This terminal connects a control wire to the coil of a DC magnet. Each coil has two.

- It is held on the outside of the coil, a taped cylinder of 118 mm diameter. Varnished tape will be wound over whatever lies on that surface, building up to 4 mm.
- The coil's lead comes through the surface 26 mm above the plane on which the control wire is clamped. It is soft-soldered to the terminal.
- The wire, up to 2.5 mm², is held by a stirrup clamp with an M3 screw. The clamp is 9 mm long, and its wings are 10.5 mm apart inside. The screw stands 13 mm out from the coil's surface, parallel to the coil's axis.
- The screwdriver's push and torque must not reach the soldered lead.
- Current is 0.33 A at 220 V DC, in dusty air.
- 3,000 pieces a year.

The current is tiny, so handling decides the size. Brass solders easily, takes a thread and doesn't rust. The tag is cut from 1.5 mm strip, bent once to an L, then drilled and tapped.

The blade is 8 mm wide and fits between the clamp's wings with 1.25 mm on each side. It reaches 18 mm from the coil, with the M3 thread 13 mm out. The clamp then starts 8.5 mm out, clear of the 4 mm of tape. In 1.5 mm of brass an M3 screw has three turns of thread, enough for one small wire.

The foot lies along the coil and widens to 16 mm, twice the blade's width. Pushing on the screw tries to lever the foot off the coil, and turning it tries to twist the foot round. A foot 30 mm tall gives the tape a long hold against the first, and its width resists the second. It also reaches past the lead at 26 mm, which is soldered to its back. Its corners are rounded to 3 mm, so they don't cut the tape.

The part in OpenSCAD (millimetres):

```openscad
// Coil tag.

$fn = 96;

TAG_L = 18;
TAG_FOOT_W = 16;
TAG_FOOT_L = 30;
BLADE_T = 1.5;
BLADE_W = 8;

t = BLADE_T;
eps = 0.01;

// Points of an arc around c, from angle a0 to a1.
function arc(c, r, a0, a1, n = $fn / 4) =
    [for (i = [0:n]) let (a = a0 + (a1 - a0) * i / n) c + r * [cos(a), sin(a)]];

// Section of the bent strip, with inside radius r.
module bent(t, r) {
    c = [t + r, r];
    polygon(concat(
        [[t, TAG_FOOT_L], [0, TAG_FOOT_L]],
        arc(c, r + t, 180, 270),
        [[TAG_L, -t], [TAG_L, 0]],
        arc(c, r, 270, 180)
    ));
}

// A rectangle by its sides, with corner radius r.
module span(x0, x1, y0, y1, r) {
    offset(r = r) offset(delta = -r)
        translate([x0, y0]) square([x1 - x0, y1 - y0]);
}

difference() {
    union() {
        rotate([90, 0, 0])
            linear_extrude(BLADE_W, center = true)
                bent(t, t);

        // the foot takes the screwdriver's push and torque
        rotate([90, 0, 90])
            linear_extrude(t)
                span(-TAG_FOOT_W / 2, TAG_FOOT_W / 2, 4, TAG_FOOT_L, 3);
    }
    translate([TAG_L - 5, 0, -t - eps])
        cylinder(d = 3, h = t + 2 * eps);
}
```
